Please design the left aileron for a drone with a foam wing. All distances start at the inner end of the hinge line, which is 359 mm long and lies close under the wing's upper surface.

The surface continues the wing: 95 mm from hinge to trailing edge at the inner end, 58 mm at the outer, with an edge 3 mm thick. The wing's own flank slopes away from the hinge at 13°. The aileron swings 20° up and down.

Four hinge points sit at 27, 108, 250 and 331 mm. Their legs are 3 mm across and 20 mm long, and their knuckles 3 mm. A control horn is pushed in from above at 137 mm: a blade 14 x 2 mm, from 7 to 21 mm behind the hinge, under a head of 20 x 10 mm that must lie flush. The head is 3.5 mm thick with a level top, and its underside lies 1.5 mm below the hinge line. The rod pulls below.

At full throw the air load is about 4 N and the hinge moment 0.10 N m. The drone is stored in hot vans. Output is 500 a year.

A light surface is easy on its servo, and 4 N over 359 mm needs no spar. I mould it solid in bead foam.

- **Front flank.** It slopes 13° from the hinge line. With the wing's 13° that opens a V of 26°, so the surface can swing 20° down before the flanks meet. At the hinge line the gap is only 0.6 mm.
- **Hinges.** Four notches, 3 mm deep and 4 mm wide, clear the knuckles. Behind each is a 3.1 mm hole, which ends 21 mm from the hinge line. The hinge lies close under the upper skin, so the holes dip 17° to stay in thick foam. They are drilled after moulding, as the legs do not point along the mould's opening.
- **Horn.** A slot of 14.2 x 2.1 mm goes right through, so the blade comes out below for the rod. A shallow seat in the upper skin takes the head and spreads the rod's pull over the foam. The skin falls 9° toward the trailing edge, so a level head with its underside 1.5 mm below the hinge line would stand 0.4 mm proud in front and 3.5 mm behind. Sloping its top alone would leave it no thickness behind. The seat's floor therefore lies 2.6 mm below the hinge line, and I ask the horn's designer for a head with its underside at 2.5 mm and a top that slopes with the skin, 4.1 mm thick in front and 1 mm behind. The blade and its rod hole stay where they are. That head must be agreed before the mould is cut, as the level one would still stand 2.4 mm proud behind on this floor. The ailerons need this horn to themselves, as the elevators and rudder have shallower seats and skins that fall less.

The model, in CadQuery:

```python
"""Left aileron, in the aircraft's coordinates: x aft, y to the right wing, z up. The inner end of its hinge line lies at (156, -645, 435). It is drawn as the right one, then mirrored."""

import math
import cadquery as cq

PLAY = 0.1
WING_LE, WING_TE, WING_Z, WING_T = -62, 280, 430, 44
CAMBER, BLUNT = 0.19, 3  # camber as a share of the thickness; thickness of every trailing edge
OUTER_Y = 403
OUTER_WING = [(OUTER_Y, WING_LE, WING_TE, WING_Z, WING_T), (1010, -68, 207, 402, 32)]
GAP = 0.6
BEVEL = 13
HINGE_NOTCH = (3, 4)
HINGE_D, HINGE_LEAF, HINGE_DIP = 3, 20, 17
HORN_T, HORN_ROOT, HORN_HEAD = 2, (7, 21), (5, 25, -2.5, 1.6)  # the head's top slopes with the skin, from 1.6 in front to -1.5 behind


def foil(y, le, te, z, thick):
    """A four-digit aerofoil with a blunt trailing edge."""
    camber = CAMBER * thick

    def spot(u):
        s = 1 - math.cos(u * math.pi / 2)
        half = 5 * thick * (0.2969 * math.sqrt(s) - 0.126 * s - 0.3516 * s ** 2 + 0.2843 * s ** 3 - 0.1036 * s ** 4) + BLUNT / 2 * s
        mean = camber * (1 - ((s - 0.4) / (0.4 if s < 0.4 else 0.6)) ** 2)
        return le + s * (te - le), z + mean + math.copysign(half, u)

    points = [spot(k / 10) for k in range(-10, 11)]
    return cq.Workplane("XZ", origin=(0, y, 0)).spline(points, parameters=list(range(21))).close().val()


wing = cq.Workplane(obj=cq.Solid.makeLoft([foil(*row) for row in OUTER_WING]))

# The frame has its origin on the hinge at the horn, x aft, y along the hinge and z away from the linkage.
a, b = cq.Vector(156, 645, 435), cq.Vector(150, 1003, 412)  # the hinge's inner and outer end
horn = 137  # distances from a
hinges = [h - horn for h in (27, 108, 250, 331)]
along = (b - a).normalized()
aft = along.cross(cq.Vector(0, 0, 1)).normalized()
frame = cq.Plane(origin=a + along * horn, xDir=aft, normal=aft.cross(along))

# All that lies aft of the moving flank of the V gap
slope = math.tan(math.radians(BEVEL))
flank = [(GAP / 2 + abs(z) * slope, z) for z in (-60, 0, 60)]
moving = (
    cq.Workplane("XZ", origin=(0, -horn, 0))
    .polyline([*flank, (200, 60), (200, -60)])
    .close()
    .extrude(-(b - a).Length)
)

# Room for the hinges' knuckles
depth, width = HINGE_NOTCH
notches = (
    cq.Workplane("XY")
    .pushPoints([(0, y) for y in hinges])
    .box(depth, width, 80, centered=(False, True, True))
)

# Seat of the horn's head, and the slot for its root
x0, x1, z0, _ = HORN_HEAD
horn_seat = (
    cq.Workplane("XY", origin=(x0 - 0.2, 0, z0 - 0.1))
    .box(x1 - x0 + 0.4, 10.4, 40 - (z0 - 0.1), centered=(False, True, False))
)
horn_slot = (
    cq.Workplane("XY", origin=(HORN_ROOT[0] - PLAY, 0, 0))
    .box(HORN_ROOT[1] - HORN_ROOT[0] + 2 * PLAY, HORN_T + PLAY, 80, centered=(False, True, True))
)

# Hinge holes, drilled after moulding, each along the moving leg of its hinge
dip = math.radians(HINGE_DIP)
leg = cq.Plane(origin=(0, 0, 0), xDir=(0, 1, 0), normal=(math.cos(dip), 0, -math.sin(dip)))
hinge_holes = (
    cq.Workplane(leg)
    .pushPoints([(y, 0) for y in hinges])
    .circle((HINGE_D + PLAY) / 2)
    .extrude(HINGE_LEAF + 1)
)

moving = moving.cut(notches).cut(horn_seat).cut(horn_slot).cut(hinge_holes)
right_aileron = wing.intersect(cq.Workplane(obj=moving.val().moved(cq.Location(frame))))

result = right_aileron.mirror("XZ")
```
